Behind each of a vehicle's two charging bars, this part takes 50 A from the bar to a cable. The copper bar is 4 mm thick with an 8 mm hole, and the joint to it is permanent. Measured from the bar's back, 11 mm of insulating board follows, with a 13 mm hole, then a 3 mm steel bracket with a wide window. The cable's ring lug for an M6 screw must sit clear of the bracket, and the current must not depend on the board staying tight. 300 are needed per year.

If the lug were clamped through the board, the joint would loosen as the board shrinks. So this is a solid copper post that is silver-brazed into the bar, with the lug screwed to its far end: metal on metal all the way.

The post is turned, 12 mm in diameter and 17 mm long behind the bar. It passes the board's hole with 0.5 mm all round and ends 3 mm beyond the bracket.

A spigot 4 mm long fills the bar's hole. At 7.92 mm it leaves 0.04 mm all round for the silver to run in, and its 49 mm² carry 50 A at about 1 A/mm². The M6 thread is 10 mm deep, and its drill hole stops 5 mm short of the spigot. The post is nickel-plated after brazing.

The model, in FreeCAD:

```python
"""Charge terminal. Silver-brazed into its bar. The lug is screwed to its end at z = 0, so that no plastic lies in the joint."""

import FreeCAD as App
import Part
from FreeCAD import Vector

CHARGE_T = 15
BAR_T = 4
TERMINAL_D, TERMINAL_SPIGOT, TERMINAL_PROUD, TERMINAL_THREAD, BRAZE_GAP = 12, 8, 6, (6, 10), 0.08  # the copper post behind each bar
PITCH = {3: 0.5, 4: 0.7, 5: 0.8, 6: 1, 8: 1.25, 10: 1.5, 12: 1.75}


def bore(part, origin, direction, d, depth):
    """Hole in the part, going from origin along direction."""
    return part.cut(Part.makeCylinder(d / 2, depth, origin, direction))


def tapped(part, origin, direction, d, depth):
    """Blind thread, drilled two pitches deeper."""
    part = bore(part, origin, direction, d, depth)
    return bore(part, origin, direction, round(d - PITCH[d] + 0.01, 1), depth + 2 * PITCH[d])


def turn(outside):
    """Revolves (diameter, z) points about z; the list rises in z."""
    points = [Vector(d / 2, 0, z) for d, z in outside]
    points += [Vector(0, 0, outside[-1][1]), Vector(0, 0, outside[0][1])]
    half = Part.Face(Part.makePolygon(points + points[:1]))
    return half.revolve(Vector(0, 0, 0), Vector(0, 0, 1), 360)


TERMINAL_L = TERMINAL_PROUD + CHARGE_T
TERMINAL_PROFILE = [(TERMINAL_D, 0), (TERMINAL_D, TERMINAL_L - BAR_T), (TERMINAL_SPIGOT - BRAZE_GAP, TERMINAL_L - BAR_T), (TERMINAL_SPIGOT - BRAZE_GAP, TERMINAL_L - 0.5),
                    (TERMINAL_SPIGOT - BRAZE_GAP - 1, TERMINAL_L)]

post = turn(TERMINAL_PROFILE)
post = tapped(post, Vector(0, 0, 0), Vector(0, 0, 1), *TERMINAL_THREAD)

result = post.removeSplitter()
Part.show(result)
```
